- Turns the rotation of a toy spider's right wheel into a fore-and-aft push on four legs.
- Axes in mm: x from mid-plane (right is negative), y rearward, z up.
- Wheel hub eccentric: 9 diameter, 1.5 throw, x −27.6 to −33, about an axle at y 42, z 16. It arrives from above.
- Driven leg pins, 5.5, upright, at x/y: −25.9/−55.2, −37.5/−40.2, −16.9/−27.2, −26.9/−1.5. They also arrive from above and swing on 14 mm levers.
- Fixed round posts to guide on: 8.6 to 8.7 diameter at the plate's height, at −23.6/−38.0 and −13.4/−5.4.
- Other fixed posts, to be cleared throughout the stroke: 8.7 diameter at −39.0/−60.3, −30.7/−25.1 and −30.0/−13.0; 5.1 diameter at −42.5/−52.0 and −8.2/−21.0.
- Height free for the plate: 23.55 to 26.3. Near the axle there is room down to z 3.5; between, the floor is at 18.8.
- Motion ±1.5, 3.3 times a second. A held leg stalls the motor: 47 N at the eccentric.
- Greased, indoors; 100,000 yearly.

Constant short strokes against plastic posts and pins call for a slippery, stiff material, so this is moulded acetal.

A 2.5 mm plate links the legs. Its four cross slots are 5.7 mm wide, which leaves 0.2 mm for the pins, and they run sideways so that each pin can follow its arc. Two long slots, 8.85 mm wide, ride on the round posts and allow more than the 1.5 mm stroke. The leg slots flare at the top, because the pins come from above.

The eccentric sits well below the plate. A deep arm, in line with it, therefore drops to a fork with a 9.2 mm gap, open upward for assembly. The fork is 3.6 mm thick at the top and, through its draft, 3.2 mm under the gap, where 5.9 mm of material is left. At stall, 47 N on a 10.9 mm lever gives about 28 MPa in bending there, plus 2.5 MPa in tension, which acetal bears.

The part in FreeCAD (millimetres):

```python
"""Right slider."""

import math
import FreeCAD as App
import Part
from FreeCAD import Vector

WALL = 1.8
THIN = 1.5
DRAFT = 1.0
RIDE = 4.0  # the wheels hold z = 0 so far above the ground
LEGS = [(58.5, -68, -21.5), (58.2, -43.5, -9), (51.5, -22, 8.5), (47, 4.5, 16.5)]  # root x, y, and sweep toward the rear
LEG_PINS = (-21.0, -35.0)
LEG_PIN_D = 5.5
FLOOR_Z = 17.0
FLOOR_TOP = FLOOR_Z + WALL
SOCKET_D = 8.8
AXLE_Y = 42.0
WHEEL_D = 40.0
AXLE_Z = WHEEL_D / 2 - RIDE
ECCENTRIC = 1.5
ECCENTRIC_D = 9.0
SUMP_Z = 2.0
SLIDER_Z = (23.6, 26.1)
STROKE_STOP = 2.0
SLOT_PLAY = 0.2
FORK_X, FORK_END, FORK_FOOT = (28.4, 32.0), 9.5, SUMP_Z + THIN + 0.2
SLIDER = [(19.4, -58.5), (21.5, -60.6), (30.4, -60.6), (32.4, -58.5), (32.4, -48), (35, -45.6), (41.5, -45.6), (43.6, -43.5), (43.6, -40), (40.5, -34.8), (32, -33.2), (28, -31.2), (25.3, -27), (25.3, -8.5), (27.5, -6.5), (33, -6.5), (33, 4),
          (FORK_X[1] - 0.5, 10), (FORK_X[0] + 0.5, 18), (17.5, 3.6), (9.5, 3.6), (6.6, 0.5), (6.6, -11.5), (11.2, -16.5), (11.2, -30.5), (16, -36), (16.5, -44), (19.4, -47)]


def tan(angle):
    return math.tan(math.radians(angle))


def polar(r, angle, centre=(0, 0)):
    return centre[0] + r * math.cos(math.radians(angle)), centre[1] + r * math.sin(math.radians(angle))


def contour(outline, z=0.0, inset=0.0):
    """The closed wire of an outline at height z, moved inward by inset."""
    points = [Vector(x, y, z) for x, y in outline]
    following = points[1:] + points[:1]
    chords = [(q - p).normalize() for p, q in zip(points, following)]
    hand = math.copysign(1, sum(p.cross(q).z for p, q in zip(points, following)))
    sides = [Vector(0, 0, hand).cross(chord) for chord in chords]
    moved = []
    for k, p in enumerate(points):
        m, n = sides[k - 1], sides[k]
        moved.append(p + (m + n) * (inset / (1 + m.dot(n))))
    return Part.makePolygon(moved + moved[:1])


def prism(outline, z0, z1, draft=DRAFT):
    """An outline drawn from z0 to z1, narrowing on its way by the draft."""
    return Part.makeLoft([contour(outline, z0), contour(outline, z1, abs(z1 - z0) * tan(draft))], True, True)


def oblong(x0, x1, y0, y1):
    return [(x0, y0), (x1, y0), (x1, y1), (x0, y1)]


def block(x0, x1, y0, y1, z0, z1, draft=DRAFT):
    return prism(oblong(x0, x1, y0, y1), z0, z1, draft)


def slot(centre, length, width, angle=0, z=0.0):
    """A round-ended slot whose end centres lie length apart."""
    a, b = (polar(length / 2, angle + turn, centre) for turn in (180, 0))
    b0, b1, b2 = (Vector(*polar(width / 2, angle + turn, b), z) for turn in (-90, 0, 90))
    a0, a1, a2 = (Vector(*polar(width / 2, angle + turn, a), z) for turn in (90, 180, -90))
    return Part.Wire([
        Part.Arc(b0, b1, b2).toShape(),
        Part.LineSegment(b2, a0).toShape(),
        Part.Arc(a0, a1, a2).toShape(),
        Part.LineSegment(a2, b0).toShape(),
    ])


def slot_pad(centre, length, width, levels, angle=0):
    """A slot lofted through levels (height, inset)."""
    return Part.makeLoft([slot(centre, length, width - 2 * inset, angle, z) for z, inset in levels], True, True)


def leg_pin(k, driven):
    """Where the pivot or the driven pin of left leg k stands: legs 1 and 3 turn on their outer pin, 2 and 4 on their inner."""
    x, y, sweep = LEGS[k]
    return polar(LEG_PINS[(k + driven) % 2], sweep, (x, y))


def slider_ways():
    """The cross slots that push the legs; each has a lead-in from above."""
    low, high = SLIDER_Z
    return [slot_pad(leg_pin(k, 1), 1.8, LEG_PIN_D + SLOT_PLAY, [(low, 0), (high - 0.6, 0), (high, -0.6)]) for k in range(4)]


def fork_gap(x0, x1):
    """The gap in which the eccentric turns, with a lead-in from above."""
    high, jaw, z = SLIDER_Z[1], (ECCENTRIC_D + SLOT_PLAY) / 2, AXLE_Z - ECCENTRIC - 0.3
    sides = [(-jaw, z), (-jaw - 0.1, high - 3), (-jaw - 1.6, high), (jaw + 1.6, high), (jaw + 0.1, high - 3), (jaw, z)]
    points = [Vector(x0, AXLE_Y + y, h) for y, h in sides]
    edges = [Part.LineSegment(p, q).toShape() for p, q in zip(points, points[1:])]
    edges.append(Part.Arc(points[-1], Vector(x0, AXLE_Y, z - jaw), points[0]).toShape())
    return Part.Face(Part.Wire(edges)).extrude(Vector(x1 - x0, 0, 0))


def make_left_slider():
    """The left-hand twin, mirrored below. Its deep arm slides on the floor and bears the motor's stall when a leg is held."""
    (low, high), sole = SLIDER_Z, FLOOR_TOP + 0.1
    arm = [(2, high), (2, low), (9, sole), (AXLE_Y - 16, sole), (AXLE_Y - FORK_END, FORK_FOOT + 4), (AXLE_Y - 6, FORK_FOOT), (AXLE_Y + 6, FORK_FOOT), (AXLE_Y + FORK_END, FORK_FOOT + 6), (AXLE_Y + FORK_END + 1, high)]
    profile = Part.makePolygon([Vector(20, y, z) for y, z in arm + arm[:1]])
    fork = Part.Face(profile).extrude(Vector(20, 0, 0))
    fork = fork.common(block(*FORK_X, 2.5, AXLE_Y + FORK_END, high, 0, 0.55))
    slider = prism(SLIDER, high, low).fuse(fork).removeSplitter()
    for tool in [*slider_ways(), fork_gap(FORK_X[0] - 1, FORK_X[1] + 1)]:
        slider = slider.cut(tool)
    # Long slots ride on the fixed round posts
    for k in (1, 3):
        slider = slider.cut(slot_pad(leg_pin(k, 0), 2 * STROKE_STOP - SLOT_PLAY, SOCKET_D + 0.05, [(low, -0.5), (low + 0.5, 0), (high, 0)], 90))
    return slider.removeSplitter()


left = make_left_slider()

result = left.mirror(Vector(0, 0, 0), Vector(1, 0, 0))
Part.show(result)
```
